- Carries battery and control board inside a mover's closed aluminium body, and slides out with both for service.
- The body is 446 long. Its slots are 108 apart at their outer walls and 2.4 high. They support from below inward to 43.5 from the centre line, and hold from above over the outer 4.
- 8.5 is free below.
- Datum: the tray's middle, front negative.
- Battery: 64 wide, 165 long, 0.9 kg, centred at +125. Two ties, 7.6 x 1.5, go round it and under the tray, at 77 and 173.
- Board: on six self-clinching standoffs with shanks of 4.2, at 34.5 each side at -200.5 and -5, and 12 each side at -151.
- Jolts from rough ground. 1,000 a year.

The body's slots guide and hold the tray, so it needs no folds and no screws of its own. A flat sheet of 5052-H32, laser cut, is enough: 2 thick for the 2.4 slots, 107 wide and 445 long. That leaves 0.5 at each side and end. The corners are cut by 1 mm to find the slots.

Aluminium also takes the clinched standoffs, in six holes of 4.2.

Four slots, 3 wide and 9.6 long, lie 33.5 from the centre line, right against the battery's sides. The ties pass through them, hold the battery down and keep it from sliding sideways. Below the tray they use 1.5 of the 8.5 that is free.

CAD program (OpenSCAD, mm):

```openscad
// Tray.

$fn = 96;
eps = 0.01;

BODY_L = 446;
BODY_X = 57;
WALL = 3;
TRAY_T = 2;
TRAY_W = 2 * (BODY_X - WALL) - 1;
TRAY_L = BODY_L - 1;
BATTERY = [64, 165, 42];
BATTERY_Y = 125;
STRAP_W = 7.6;
STRAP_T = 1.5;
STRAP_Y = 48;
BOARD_Y = -90;
STANDOFF_D = 4.2;
BOARD_HOLES = [for (side = [-1, 1], p = [[34.5, -110.5], [12, -61], [34.5, 85]]) [side * p[0], p[1]]];
STRAP_YS = [BATTERY_Y - STRAP_Y, BATTERY_Y + STRAP_Y];

module chamfered_rectangle(w, l, c) {
    hull() {
        square([w - 2 * c, l], center = true);
        square([w, l - 2 * c], center = true);
    }
}

module rounded_rectangle(w, l, r) {
    offset(r = r)
        square([w - 2 * r, l - 2 * r], center = true);
}

module tray_outline() {
    difference() {
        chamfered_rectangle(TRAY_W, TRAY_L, 1);
        for (x = [1, -1], y = STRAP_YS)
            translate([x * (BATTERY[0] / 2 + STRAP_T), y])
                rounded_rectangle(2 * STRAP_T, STRAP_W + 2, 0.6);
    }
}

difference() {
    linear_extrude(height = TRAY_T)
        tray_outline();
    for (p = BOARD_HOLES)
        translate([p[0], BOARD_Y + p[1], -eps])
            cylinder(d = STANDOFF_D, h = TRAY_T + 2 * eps);
}
```
